A prosthetic hand hinges on its forearm cuff at two pivots, and this part is the journal of each. All heights are along the pivot's axis, from the floor of a pilot bore in a steel bush in the cuff's arm.

That bore is 6.0 mm across and 1.5 mm deep, with an M3 thread below it. The hand's painted nylon ear has a 6.0 mm bore and lies between 1.8 and 4.8 mm; it must turn freely and not come off. An M3 × 10 countersunk screw with a 6.72 mm head clamps the part down. A plastic cap with a bore of 10.91 mm, 2 mm deep, is then pressed on to hide it.

The worst load is 180 N across the axis, from the ear, when the hand is pushed back against its stop. Sweat and rain reach it. 300 a year.

The screw must clamp hard while the ear stays free, so the clamping force has to pass through this part and not through the nylon. It stands on the steel floor of the pilot bore, and its journal is 5.2 mm long, 0.4 mm more than the ear's outer face needs.

The journal is 5.92 mm across, which turns freely in a 6.0 mm bore. From 180 N the ear gets 180/(5.92 × 3) = 10 MPa. The ear's middle lies 1.8 mm outside the bush, so the sleeve bends under 324 N mm, about 17 MPa in its hollow section.

An 11 mm head, 2.2 mm thick, keeps the ear on. Its rim is knurled and 0.09 mm larger than the cap's bore, which holds the cap. The bore is 3.2 mm, with a 90° countersink 7.12 mm wide, so the screw's head lies 0.2 mm below the face.

It is turned from stainless 303, which machines well and resists sweat, though less than 304.

The model, in FreeCAD:

```python
"""Wrist sleeve. The ear turns on it. It is screwed down in the bush, steel on steel; its head keeps the ear, and its knurled rim holds the cap"""

import FreeCAD as App
import Part
from FreeCAD import Vector

PIN_PLAY = 0.08
PIVOT_D = 6
SLEEVE_BORE = 3.2
JOURNAL, HEAD_D, HEAD_T = 5.2, 11, 2.2
WRIST_SCREW_HEAD, WRIST_SCREW_SUNK = 6.72, 0.2  # ISO 10642 M3
HEAD_SINK_D = WRIST_SCREW_HEAD + 2 * WRIST_SCREW_SUNK
SLEEVE_LENGTH = JOURNAL + HEAD_T
LEAD_IN = 0.3

sleeve = Part.makeCylinder((PIVOT_D - PIN_PLAY) / 2, JOURNAL)
head = Part.makeCylinder(HEAD_D / 2, HEAD_T, Vector(0, 0, JOURNAL))
sleeve = sleeve.fuse(head).removeSplitter()

rims = [
    e for e in sleeve.Edges
    if abs(e.CenterOfMass.z) < 1e-4 or abs(e.CenterOfMass.z - SLEEVE_LENGTH) < 1e-4
]
sleeve = sleeve.makeChamfer(LEAD_IN, rims)

# A 90 degree countersink is as deep as its radius
sink_r = HEAD_SINK_D / 2
bore = Part.makeCylinder(SLEEVE_BORE / 2, SLEEVE_LENGTH)
sink = Part.makeCone(0, sink_r, sink_r, Vector(0, 0, SLEEVE_LENGTH - sink_r))
sleeve = sleeve.cut(bore).cut(sink)

result = sleeve
Part.show(result)
```
